Three of these make up the commutator of a very small DC motor, so 1.5 million are needed a year. Taking the rear end of the coil as datum, two opposite brushes, each 0.4 mm wide, run on a 1.8 mm track between 0.9 and 1.4 mm behind it, end play included. Each piece is embedded in a moulded plastic hub whose 2.6 mm band covers everything up to 0.6 mm, and it must also reach the coil, a tube 4.0 mm inside and 5.3 mm outside, where one winding tap is soldered on. It carries 0.23 A in normal running and 0.86 A for half a second in a jam.

Contact and conductor are one piece of ETP copper, 0.1 mm thick and silver plated for a low, steady contact resistance. It is blanked flat, then coined to the track's radius in a form die that also raises the tang.

The arc is 110 degrees, which leaves 10 degrees, or 0.16 mm, between neighbours on the track. The piece is 1.6 mm long, so 1.0 mm stands clear of the hub's band and the brush stays on it at both ends of the end play.

The tang is 0.3 mm wide and runs out to 2.2 mm from the axis, 0.2 mm over the coil's end, for the solder joint. Its section of 0.03 mm² carries 0.23 A at about 8 A/mm². The bend has a 0.1 mm inside radius, equal to the thickness, which soft copper takes without cracking.

The part in build123d (millimetres):

```python
"""Segment. A third of the commutator, with a tang that runs out to the coil."""

from build123d import *

COIL_BORE = 4.0
COMMUTATOR_D = 1.8
SEGMENT_ARC = 110
SEGMENT_T = 0.1
SEGMENT_L = 1.6
TANG_W, TANG_BEND, TANG_R = 0.3, 0.1, 2.2
OUTWARD = (Align.MIN, Align.CENTER, Align.MIN)


def angle_section(corner, leg_u, leg_v, thickness, radius):
    """A strip bent square: its outer corner, and its legs' signed lengths along both axes."""
    u, v = corner
    du, dv = (thickness if leg > 0 else -thickness for leg in (leg_u, leg_v))
    with BuildSketch() as strip:
        with Locations((u + leg_u / 2, v + dv / 2)):
            Rectangle(abs(leg_u), thickness)
        with Locations((u + du / 2, v + leg_v / 2)):
            Rectangle(thickness, abs(leg_v))
        fillet(strip.vertices().sort_by_distance((u + du, v + dv))[0], radius)
        fillet(strip.vertices().sort_by_distance((u, v))[0], radius + thickness)
    return strip.sketch


inner, heel = COMMUTATOR_D / 2 - SEGMENT_T, 2 * SEGMENT_T + TANG_BEND
strip = angle_section((inner, 0), TANG_R - inner, SEGMENT_L, SEGMENT_T, TANG_BEND)
with BuildPart() as segment:
    with BuildSketch(Plane.XZ.rotated((0, 0, -SEGMENT_ARC / 2))):
        add(strip)
    revolve(axis=Axis.Z, revolution_arc=SEGMENT_ARC)
    with GridLocations(0, COIL_BORE + TANG_W, 1, 2):
        Box(COIL_BORE, COIL_BORE, heel, align=OUTWARD, mode=Mode.SUBTRACT)

result = segment.part
```
